- Keep eight battery sticks from rattling in a pack that slides and turns, although no two sticks are quite the same length.
- The sticks are 33.3 mm across and 303 mm long, within 1 mm. They stand in a plastic tray with round cups of 16.9 mm radius that run into one another.
- Stick centres from the pack's axis, y up: (0, -33.5), (0, -67), (±29, -16.75), (±29, -50.25), (±58, -33.5).
- Between the tray's floor and the link welded to a stick of nominal length there is a gap of 4 mm.
- A 28 mm sleeve on the axis must stay free.
- The sticks' end contacts and their welded links touch this part, so it must insulate.
- Two a year.

The gap is 4 mm for a nominal stick, and 3 to 5 mm over the range of lengths. A rigid packer would hold the longest stick and leave the rest loose. Soft foam, 6 mm thick, is squeezed by a third at the nominal gap and by at least 1 mm under the shortest stick, so each one is pressed by itself. It also gives way round the contacts and links, and it insulates.

A single piece covers all eight sticks, so none can be forgotten. Its outline follows the cups at 16.8 mm radius, 0.1 mm inside them. It drops in flat and cannot shift. The nearest edge stays 16.7 mm from the axis, clear of the sleeve.

Laser-cutting from sheet needs no die, which would never pay at two a year.

CAD program (build123d, mm):

```python
"""Cell pad. On the tray's floor, under the sticks: it presses on each stick by itself, whatever that one's length."""

from math import cos, dist, radians, sin, sqrt, tan
from build123d import *

PRINT_PLAY = 0.3
CELL_PITCH = 33.5
PAD_T = 6
CELL_POLAR = [(1, 60), (2, 60), (sqrt(3), 30), (2, 0), (1, -60), (2, -60), (sqrt(3), -30), (1, 0)]  # cell pitches out, degrees from the keel; two strings of four
AFT = (0, 0, 1)
FROM_TOP = (Align.CENTER, Align.CENTER, Align.MAX)


def from_keel(r, angle):
    return r * sin(radians(angle)), -r * cos(radians(angle))


def core_of(holes):
    """Diameter and full depth of the drilled hole: a blind thread is drilled three pitches deeper, or the share of them that blind says."""
    return round(holes.d - holes.pitch, 1), holes.depth + 3 * holes.pitch * holes.blind


def make_holes(table):
    for holes in table:
        core, deep = core_of(holes)
        with Locations(holes.face), Locations(*holes.spots):
            Cylinder(holes.d / 2, holes.depth, align=FROM_TOP, mode=Mode.SUBTRACT)
            if holes.mouth:
                Cone(holes.d / 2, holes.mouth / 2, (holes.mouth - holes.d) / 2, align=FROM_TOP, mode=Mode.SUBTRACT)
            if holes.blind and holes.kind in ("drill", "tap"):
                Cylinder(core / 2, deep, align=FROM_TOP, mode=Mode.SUBTRACT)
                with Locations((0, 0, -deep)):
                    Cone(0, core / 2, core / 2 / tan(radians(59)), align=FROM_TOP, mode=Mode.SUBTRACT)


CELLS = [from_keel(k * CELL_PITCH, a) for k, a in CELL_POLAR]
CUP_R = (CELL_PITCH + PRINT_PLAY) / 2


def bundle_outline(r):
    """Round the eight sticks, r from their centres."""
    with BuildSketch() as outline:
        with Locations(*CELLS):
            Circle(r)
        Polygon(*[CELLS[k] for k in (3, 2, 1, 0, 7, 4, 5, 6)], align=None)
        fillet([v for v in outline.vertices() if abs(min(dist((v.X, v.Y), c) for c in CELLS) - sorted(dist((v.X, v.Y), c) for c in CELLS)[1]) < 0.01], 1)
    return outline.sketch


def pad_outline():
    return bundle_outline(CUP_R - 0.1)


outline = pad_outline()
thickness = PAD_T
holes = ()

with BuildPart() as piece:
    extrude(outline, thickness, dir=AFT)
    make_holes(holes)

result = piece.part
```
